Two pinions on one shaft raise a sheet-handling head by two round racks. Design the pinion. The rack is a 100 mm bar with module 6 teeth, 20° pressure angle, cut along one side. Its pitch line lies 60 mm from the shaft's axis, and the teeth are 47 mm wide there and 68 mm at the root. The shaft is 60 mm thick with a key 18 × 11 mm, 70 mm long, whose middle lies 10 mm from the rack's axis toward the machine's middle.

Measured along the shaft from the rack's axis, a bearing wall stands 110 mm outward, and inward there are 190 mm to the machine's middle. Each rack needs 12.3 kN steadily and 21 kN at the drive's peak, at 21 rpm. Two shifts a day, greased, some dust. We use 80 a year.

A pitch radius of 60 mm at module 6 gives 20 teeth, enough to avoid undercut. The toothed part is 60 mm wide and centred on the rack, so the whole 47 mm contact stays on it with room for setting. Counting only those 47 mm, 12.3 kN bends the tooth root to 12,300 / (47 × 6 × 0.32) = 136 MPa, and the peak to about 230 MPa.

The pinion is hobbed from C45 and its teeth are hardened, because slow, heavy contact in dust wears soft flanks. The backlash allowance is 0.3 mm.

A hub of 96 mm diameter adds 25 mm on one side. It makes the bore 85 mm long, so the 70 mm key is fully covered, and it takes an M10 set screw that presses on the key and stops the pinion from wandering. Both bore ends are chamfered for the shaft.

CAD program (CadQuery, mm):

```python
"""Lift pinion. z runs along the shaft's axis, from the outer end of the teeth inward to the hub; the rack's axis lies at z = 30."""

import math
import cadquery as cq

KEYS = {25: (8, 7, 4, 3.3), 40: (12, 8, 5, 3.3), 60: (18, 11, 7, 4.4)}  # DIN 6885 by shaft: width, height, depth in the shaft, in the hub
BACKLASH = 0.3
LIFT_MODULE = 6
LIFT_TEETH = 20
LIFT_GEAR_W = 60
LIFT_HUB = (96, 25)
LIFT_SHAFT_D = 60


def turned(*profile):
    """A round piece from its half section, as (diameter, z)."""
    return cq.Workplane("XZ").polyline([(d / 2, z) for d, z in profile]).close().revolve(360, (0, 0), (0, 1))


def gear_section(module, teeth, backlash=BACKLASH):
    """Involute teeth of 20 degrees, one of them on +x, with the root fillets that the hob's rounded tips leave."""
    pitch, pressure, nose = module * teeth / 2, math.radians(20), 0.2 * module
    base, tip, depth, width = pitch * math.cos(pressure), pitch + module, 1.25 * module - nose, (math.pi * module / 2 - backlash) / 2
    involute = lambda a: math.tan(a) - a
    polar = lambda r, a: (r * math.cos(a), r * math.sin(a))
    turn = lambda p, a: (p[0] * math.cos(a) - p[1] * math.sin(a), p[0] * math.sin(a) + p[1] * math.cos(a))
    rolled = lambda a: (width + depth * (math.tan(pressure) + math.tan(a)) + nose / math.cos(pressure)) / pitch
    root = [turn((pitch - depth - nose * math.cos(a), -depth * math.tan(a) - nose * math.sin(a)), rolled(a))
            for a in map(math.radians, (0, 20, 40, 55, 65, 70))]
    inner, start = math.hypot(*root[0]), math.hypot(*root[-1])
    radii = [start + (tip - start) * (k / 5) ** 1.5 for k in range(1, 6)]
    flank = root[-1:] + [polar(r, width / pitch + involute(pressure) - involute(math.acos(base / r))) for r in radii]
    other, step = lambda p: (p[0], -p[1]), 2 * math.pi / teeth

    section = cq.Workplane("XY").moveTo(*other(root[0]))
    for k in range(teeth):
        place = lambda p: turn(p, step * k)
        section = (
            section
            .spline([place(other(p)) for p in root[1:]], includeCurrent=True)
            .spline([place(other(p)) for p in flank[1:]], includeCurrent=True)
            .threePointArc(place((tip, 0)), place(flank[-1]))
            .spline([place(p) for p in flank[-2::-1]], includeCurrent=True)
            .spline([place(p) for p in root[-2::-1]], includeCurrent=True)
            .threePointArc(place(polar(inner, step / 2)), turn(other(root[0]), step * (k + 1)))
        )
    return section.close()


def keyed_bore(d, length):
    """A hub's bore with its keyway on +x."""
    width, _, _, depth = KEYS[d]
    keyway = cq.Workplane("XY").box(d / 2 + depth, width, length, centered=(False, True, False))
    return turned((0, 0), (d + 2, 0), (d, 1), (d, length - 1), (d + 2, length), (0, length)).union(keyway)


module = LIFT_MODULE
teeth = LIFT_TEETH
width = LIFT_GEAR_W
hub = LIFT_HUB
bore = LIFT_SHAFT_D
screw = 10

hub_d, top = hub[0], width + hub[1]
screw_hole = cq.Workplane("YZ", origin=(0, 0, width + hub[1] / 2 - 2)).circle(screw / 2).extrude(hub_d)

result = (
    gear_section(module, teeth)
    .extrude(width)
    .union(turned((0, width), (hub_d, width), (hub_d, top - 1), (hub_d - 2, top), (0, top)))
    .cut(keyed_bore(bore, top))
    .cut(screw_hole)
)
```
